The encoder at the back of a servo motor needs a cover that keeps out dust and water jets (IP65, with the cable's plug on) and also carries its cable receptacle. Take the rear rim face of the encoder plate as zero, rearward positive.

The plate offers a spigot 109.94 mm across and 6 long, with a 1.5 mm O-ring in a groove from 2 to 4.15, and three M4 threads at radius 59, first at 30 degrees; the screws are 20 mm long and should enter 8 mm. Encoder, plugs and folded leads fill a space 100 mm across and 28 deep.

The receptacle points straight up (90 degrees). It has a 38 mm square flange on a gasket squeezed to 0.8 mm, four M3 screws at 29.4 mm spacing, and a 28.6 mm barrel that reaches 12.5 mm below the flange with its solder cups. It stands 22.2 mm above the flange's underside, and its top must stay within 120 mm of the shaft axis. Nothing may pass 65 mm behind zero. It must bear a tug on the cable. Quantity: 6,000 a year.

A closed drum with a side outlet is a die casting with one slide: A380, drawn along the shaft, while the slide forms the way down from the receptacle.

The drum is 39.5 mm long with a 3 mm end wall, which leaves 36.5 mm inside for 28 mm of contents. Its cast bore is 108.8 mm and tapers; only the mouth is bored, to 110 mm for 6.5 mm, where the O-ring seals.

A turret 38.4 mm wide rises to 75 mm above the axis, so the receptacle ends near 98. The way through it is 34.6 x 31.8 mm, clear of the barrel, with a boss in each corner for an M3 thread 8 mm deep.

Three lugs hold the cover screws in cored wells. Their heads seat at 12, so a 20 mm screw enters the plate by 8. Two pockets lighten the thick rim under the turret. The ribs outside are 2.6 mm thick at 13 mm pitch.

The model, in build123d:

```python
"""Encoder cover."""

from math import hypot, radians, tan
from build123d import *

FRAME = 130
HALF = FRAME / 2
COVER_L = 39.5
LEAD_IN = 0.5
DIE_DRAFT = 1
COARSE = {3: 0.5, 4: 0.7, 5: 0.8, 10: 1.5}  # ISO 261 pitches
CLEAR = {3: 3.4, 4: 4.5, 5: 5.5}  # ISO 273 clearance holes
REAR_PILOT_D = 110  # centres the encoder plate and the cover
COVER_RIM, COVER_D, COVER_ROUND = 4, 117.4, 1.2
COVER_BORE, COVER_END, COVER_MOUTH = 108.8, 3, 6.5
COVER_SCREW_R, COVER_SCREW_ANGLE = 59, 30
COVER_SCREW_Z, COVER_WELL_D = 12, 7.5
LUG_TIP, LUG_ROOT = 10, 26
COVER_RIB_PITCH, COVER_RIB_T, COVER_RIB_D, COVER_RIB_BACK, RIB_ROOT = 13, 2.6, 126, 3.5, 0.7
UPRIGHT_RIBS, LEVEL_RIBS, BOTTOM_RIBS = (-3, -2, 2, 3), (-2, -1, 0, 1), (-2, -1, 1, 2)  # in pitches
TURRET_W, TURRET_TOP, TURRET_ROUND = 38.4, 75, 2
TURRET_Z = COVER_L - TURRET_W / 2
TURRET_WAY, TURRET_BOSS_D, TURRET_THREAD = (34.6, 31.8), 6, 8
RIM_POCKET = (14.5, 57.6, 4.6, 6)  # two pockets core the rim under the turret: x, y, diameter and depth
SIGNAL_SHELL = dict(flange=38, gasket=38, holes=29.4, thread=31.75, pitch=1.41, plain=4.5, bore=28, barrel=28.6)
UP = (Align.CENTER, Align.CENTER, Align.MIN)


def slope(height, angle):
    return height * tan(radians(angle))


def section(points, round_at=(), radius=0):
    """Half a turned section from (r, z) points, with the corners in round_at rounded."""
    with BuildSketch(Plane.XZ) as half:
        with BuildLine():
            Polyline(*points, close=True)
        make_face()
        if round_at:
            fillet([v for v in half.vertices() if any(abs(v.X - r) + abs(v.Y - z) < 1e-6 for r, z in round_at)], radius)
    return half.sketch


def drilled_depth(size, thread):
    """A blind hole's core is drilled two pitches past its thread."""
    return thread + 2 * COARSE[size]


def tapped_hole(size, thread):
    """A blind tapped hole, down from z = 0, ending in the drill's point."""
    core, depth = (size - COARSE[size]) / 2, drilled_depth(size, thread)
    with BuildPart() as hole:
        revolve(section([(0, 0), (size / 2, 0), (size / 2, -thread), (core, -thread), (core, -depth), (0, -depth - slope(core, 31))]), Axis.Z)
    return hole.part


def square_holes(shell):
    half = shell["holes"] / 2
    return [(-half, -half), (half, -half), (half, half), (-half, half)]


def top_face(y, z):
    """A level face at height y, centred on z; its own y points forward."""
    return Plane((0, y, z), x_dir=(1, 0, 0), z_dir=(0, 1, 0))


def cover_skin(stock=0):
    """The cover's outside as one solid: rim, drum, ribs, screw lugs and the turret for the receptacle. It parts behind the rim."""
    length = COVER_L - COVER_RIM
    lean = slope(length, DIE_DRAFT)
    with BuildPart() as rib:
        with BuildSketch(Plane.XY.offset(COVER_RIM)):
            Rectangle(FRAME + 10, COVER_RIB_T, align=(Align.MIN, Align.CENTER))
        extrude(amount=length, taper=DIE_DRAFT * 0.7)
    with BuildPart() as ribs:
        for turn, steps in ((90, UPRIGHT_RIBS), (0, LEVEL_RIBS), (180, [-k for k in LEVEL_RIBS]), (270, BOTTOM_RIBS)):
            with Locations(*[Rot(0, 0, turn) * Pos(0, k * COVER_RIB_PITCH) for k in steps]):
                add(rib.part)
        revolve(section([(COVER_D / 2 - 2, COVER_RIM), (COVER_RIB_D / 2, COVER_RIM), (COVER_RIB_D / 2 - lean, COVER_L - COVER_RIB_BACK),
                         (COVER_D / 2 - 2, COVER_L - COVER_ROUND - 0.2)]), Axis.Z, mode=Mode.INTERSECT)
    with BuildPart() as lug:
        with BuildSketch(Plane.XY.offset(COVER_RIM)) as outline:
            Polygon((COVER_BORE / 2 - 2, -LUG_ROOT / 2), (HALF - 0.3, -LUG_TIP / 2), (HALF - 0.3, LUG_TIP / 2), (COVER_BORE / 2 - 2, LUG_ROOT / 2), align=None)
            fillet(outline.vertices().group_by(Axis.X)[-1], 1.5)
        extrude(amount=length, taper=DIE_DRAFT * 0.6)
    with BuildPart() as turret:
        back, side = TURRET_W / 2 - slope(length, DIE_DRAFT * 0.6), TURRET_W / 2
        with BuildSketch(Plane.XZ.offset(-TURRET_TOP - stock)) as outline:
            Polygon((-side, COVER_L - TURRET_W), (side, COVER_L - TURRET_W), (side, COVER_RIM), (back, COVER_L), (-back, COVER_L), (-side, COVER_RIM), align=None)
            fillet([v for v in outline.vertices() if abs(v.Y - COVER_RIM) > 1], TURRET_ROUND)
        extrude(amount=TURRET_TOP + stock - COVER_BORE / 2 + 5)
    with BuildPart() as skin:
        corner = (COVER_D / 2 - lean, COVER_L)
        revolve(section([(0, -stock), (HALF - 0.1, -stock), (HALF, COVER_RIM), (COVER_D / 2, COVER_RIM), corner, (0, COVER_L)], [corner], COVER_ROUND), Axis.Z)
        add(ribs.part)
        with PolarLocations(0, 3, COVER_SCREW_ANGLE):
            add(lug.part)
        drum = (COVER_D - lean) / 2
        fillet([e for e in skin.edges() if e.bounding_box().size.Z > length / 2 and abs(hypot(e.center().X, e.center().Y) - drum) < 0.1], RIB_ROOT)
        add(turret.part)
    return skin.part


def cover_room(stock=0):
    """The hollows that the core leaves in the cover."""
    corner = (COVER_BORE / 2 - slope(COVER_L - COVER_END, 1.6 * DIE_DRAFT), COVER_L - COVER_END)
    with BuildPart() as room:
        revolve(section([(0, -stock), (COVER_BORE / 2, -stock), corner, (0, COVER_L - COVER_END)], [corner], 1), Axis.Z)
        x, y, d, depth = RIM_POCKET
        with Locations((-x, y, -stock), (x, y, -stock)):
            Cone(d / 2, d / 2 - 0.4, depth + stock, align=UP)
    return room.part


def cover_wells():
    """The three cored wells in which the cover screws' heads lie."""
    depth = COVER_L - COVER_SCREW_Z
    with BuildPart() as wells:
        with Locations((0, 0, COVER_SCREW_Z)), PolarLocations(COVER_SCREW_R, 3, COVER_SCREW_ANGLE):
            Cone(COVER_WELL_D / 2, COVER_WELL_D / 2 + slope(depth, DIE_DRAFT), depth, align=UP)
    return wells.part


def turret_way():
    """The way from the receptacle into the cover, between four screw bosses, which a slide forms."""
    with BuildPart() as way_in:
        with BuildSketch(top_face(TURRET_TOP + 1, TURRET_Z)) as outline:
            Rectangle(*TURRET_WAY)
            with Locations(*square_holes(SIGNAL_SHELL)):
                Circle(TURRET_BOSS_D / 2, mode=Mode.SUBTRACT)
            fillet(outline.vertices(), 0.8)
        extrude(amount=-28, taper=0.7 * DIE_DRAFT)
    return way_in.part


mouth = REAR_PILOT_D / 2
with BuildPart() as cover:
    add(cover_skin())
    add([cover_room(), cover_wells(), turret_way()], mode=Mode.SUBTRACT)
    revolve(section([(0, 0), (mouth + LEAD_IN, 0), (mouth, 1), (mouth, COVER_MOUTH), (0, COVER_MOUTH)]), Axis.Z, mode=Mode.SUBTRACT)
    with PolarLocations(COVER_SCREW_R, 3, COVER_SCREW_ANGLE):
        Hole(CLEAR[4] / 2)
    with Locations(top_face(TURRET_TOP, TURRET_Z)), Locations(*square_holes(SIGNAL_SHELL)):
        add(tapped_hole(3, TURRET_THREAD), mode=Mode.SUBTRACT)

result = cover.part
```
